1,000,000 times a year, a circuit breaker needs a light spring that holds its trip lever against the latch, yet yields to a bimetal that has only about 2 N to give at 10 mm from the lever's pivot. About 1.7 N mm at rest is wanted, and little more after 10 degrees of tripping. The spring lies round a fixed 4.2 mm boss on the pivot's axis, between a floor and the lever's hub 4 mm above it; with x to the rear and y up from that axis, it is anchored under tension on a fixed 1.6 mm post at (-4.6, -0.7), 3.5 mm tall, and lifts a 1.6 mm peg of the lever at (5.0, 0.2), which comes down to 0.9 mm above the floor.

What matters here is a torque that is small and nearly constant, so the spring should be soft and wound up far. I coil it from 0.3 mm spring steel wire. Fitted, as the model shows it, it has 4.27 turns on a mean diameter of 5 mm; it is coiled with 80 degrees less, 4.05 turns on 5.27 mm. The rate is 206,000 x 0.3⁴ / (64 x 5 x 4.27) = 1.2 N mm per radian. Fitted 80 degrees from its free shape, it gives 1.7 N mm; ten degrees of tripping add only 0.2. At the bimetal's 10 mm the spring's torque costs less than 0.2 N of its 2 N.

The inside is 4.7 mm, a loose fit on the 4.2 mm boss, so that the coil cannot grip it as it winds up. Post and peg still press the coil down on the boss with about 0.7 N. At a friction coefficient of 0.2 that adds up to 0.3 N mm, and the bimetal then spends about 0.22 N in all. The coil is 2.4 mm tall and can float 1.6 mm under the hub. Post and peg are long enough to hold the legs anywhere in that float. The legs, 4.4 and 4.8 mm long, pass the centres of post and peg by more than 1 mm, so neither slips off as the lever turns.

The model, in build123d:

```python
"""Reset spring, drawn as fitted: wound up 80 degrees from its free shape.

It is built about the pivot's axis, X to the rear and Y up. TRIP_PIN, the pivot, and the peg and post are given from the breaker's own origin.
"""

from math import acos, atan2, cos, degrees, dist, radians, sin
from build123d import *

def polar(centre, radius, angle):
    return centre[0] + radius * cos(radians(angle)), centre[1] + radius * sin(radians(angle))


def bearing(start, end):
    return degrees(atan2(end[1] - start[1], end[0] - start[0]))


TRIP_PIN = (-50, -14.5)
TRIP_PEG = (-45, -14.3)
RESET_POST = (-54.6, -15.2)
PEG_D = 1.6


def wound(wire, radius, pitch, start, angle, legs):
    """A left-hand winding up Z from the bearing start, with a straight leg at each end."""
    steps, rise, end = round(angle / 180), pitch * angle / 360, start - angle
    with BuildPart() as winding:
        with BuildLine() as path:
            half = Helix(pitch, rise / steps, radius, lefthand=True, mode=Mode.PRIVATE)
            turns = [Pos(Z=rise * n / steps) * Rot(Z=start - angle * n / steps) * half for n in range(steps)]
            lead = TangentArc(turns[0] @ 0, polar(polar((0, 0), radius, start), legs[0], start + 90), tangent=-(turns[0] % 0))
            add(turns)
            TangentArc(turns[-1] @ 1, (*polar(polar((0, 0), radius, end), legs[1], end - 90), rise), tangent=turns[-1] % 1)
        with BuildSketch(Plane(lead @ 1, z_dir=lead % 1)):
            Circle(wire / 2)
        sweep(path=path.wire(), is_frenet=True)
    return winding.part


def leg_angle(centre, peg, radius, wire, side):
    """Where a torsion spring's leg leaves its coil to lie on a peg."""
    return bearing(centre, peg) + side * degrees(acos((radius + (wire + PEG_D) / 2) / dist(centre, peg)))


def torsion(centre, anchor, wire, radius, pitch, turns, end, legs):
    start = leg_angle(centre, anchor, radius, wire, -1)
    return dict(wire=wire, radius=radius, pitch=pitch, start=start, angle=360 * turns + (start - end) % 360, legs=legs)


RESET_SPRING = torsion(TRIP_PIN, RESET_POST, 0.3, 2.5, 0.5, 4, leg_angle(TRIP_PIN, TRIP_PEG, 2.5, 0.3, 1), (4.4, 4.8))

result = wound(**RESET_SPRING)
```
